- Covers the outlet of a hand-pumped dispenser between uses. Fingers pull it off and push it on.
- Datum: the end face of the spout's sleeve, a ring 9 mm outside and 6.7 mm inside, where the cap stops. Distances run outwards along the tip.
- From the sleeve a 6 mm FEP tube stands out to 3 mm. A nozzle, at most 5.4 mm across, goes on to 7 mm.
- A separate soft tether must be held 6.4 mm off the axis. It has a knob 2.6 mm across from 0 to 1.8 mm, a 1.5 mm neck, and a 2.6 mm barb from 3.0 to 4.2 mm. Its 1.5 mm cord leaves the knob sideways, away from the axis.
- If someone pumps with the cap on, up to 1.3 bar acts over the tube's end. The cap should stay on.
- Wetted by water and ethanol, 15 to 40 °C.
- 10,000 are needed yearly.

Only 3 mm of tube is there to grip, and fingers must still get the cap off. A bead of 5.76 mm on the 6 mm tube is drawn for this. It sits on a lip about 0.5 mm thick, which a 3 mm deep groove frees from the flange so that it can spring.

I estimate roughly 14 to 24 N to pull a new cap off, still to be tested. Fingers can pull that from behind the flange. Pumping against it pushes with 0.13 N/mm² x 28.3 mm² = 3.7 N.

LDPE relaxes while it sits stretched on the tube, and can lose about half its grip. That leaves 7 to 12 N, at least 1.9 times the push. A bead of 5.88 mm has half the squeeze: it would grip with 7 to 12 N new but only 3.5 to 6 N later, and the cap might be pushed off. Test it new, and again after weeks on the tube at 40 °C.

LDPE is soft enough for the lip, and for moulding without a collapsing core. The socket behind the bead is 6.08 mm, so the bead stretches by 0.32 / 5.76 = 5.6% as it strips off, which LDPE still takes.

The socket is 14.5 mm deep and clears the nozzle by 7.5 mm. That length gives the fingers an 8 mm barrel to hold.

The 17 mm flange makes room for the tether. A 2.3 mm pocket squeezes the knob, a 1.6 mm slot lets the cord out, and a 1.2 mm web is caught between knob and barb.

CAD program (CadQuery, mm):

```python
"""Cap. A bead on a springy lip grips the tube; origin at its mouth. The keyhole in its flange takes the tether's knob and barb"""

import cadquery as cq

TUBE_D = 6
SUPPORT_D = 9
SUPPORT_END = 12
TIP_END = 15
CAP_FLANGE_D, CAP_D, CAP_H, CAP_TIGHT = 17, 8, 16, 0.24
TETHER_D = 1.5
KNOB_AT, KNOB_D, KNOB_H, KNOB_TIGHT, BARB_Z, LIP_T, LIP_H = 6.4, 2.6, 1.8, 0.3, 3, 0.55, 3


def revolved(points):
    """An outline of (r, z) turned about Z."""
    return cq.Workplane("XZ").polyline(points).close().revolve(360, (0, 0, 0), (0, 1, 0))


flange, r, socket, bead = CAP_FLANGE_D / 2, CAP_D / 2, TUBE_D / 2 + 0.04, (TUBE_D - CAP_TIGHT) / 2
cap = revolved([
    (socket + 0.05, 0), (SUPPORT_D / 2 + 0.5, 0), (flange - 1.2, -1), (flange, -1), (flange - 0.1, 2.2), (r + 0.1, 4.8), (r, CAP_H - 0.8),
    (r - 0.8, CAP_H), (0, CAP_H), (0, CAP_H - 1.5), (socket - 0.2, CAP_H - 1.5), (socket, TIP_END - SUPPORT_END + 0.5), (socket, 1.8), (bead, 1.2),
    (bead, 0.9),
])
lip = socket + LIP_T
cap = cap.cut(revolved([(lip - 0.05, 0), (lip + 0.75, 0), (lip + 0.65, LIP_H), (lip + 0.05, LIP_H)]))

keyhole = (
    cq.Workplane("XY", origin=(0, -KNOB_AT, -1))
    .circle((KNOB_D - KNOB_TIGHT) / 2)
    .extrude(1 + KNOB_H)
    .center(0, -flange / 2)
    .rect(TETHER_D + 0.1, flange)
    .extrude(1 + KNOB_H)
)
cap = (
    cap.cut(keyhole)
    .copyWorkplane(cq.Workplane("XY", origin=(0, 0, BARB_Z + 2)))
    .pushPoints([(0, -KNOB_AT)])
    .cboreHole(TETHER_D, KNOB_D + 0.2, 2, BARB_Z + 2 - KNOB_H)
)

result = cap
```
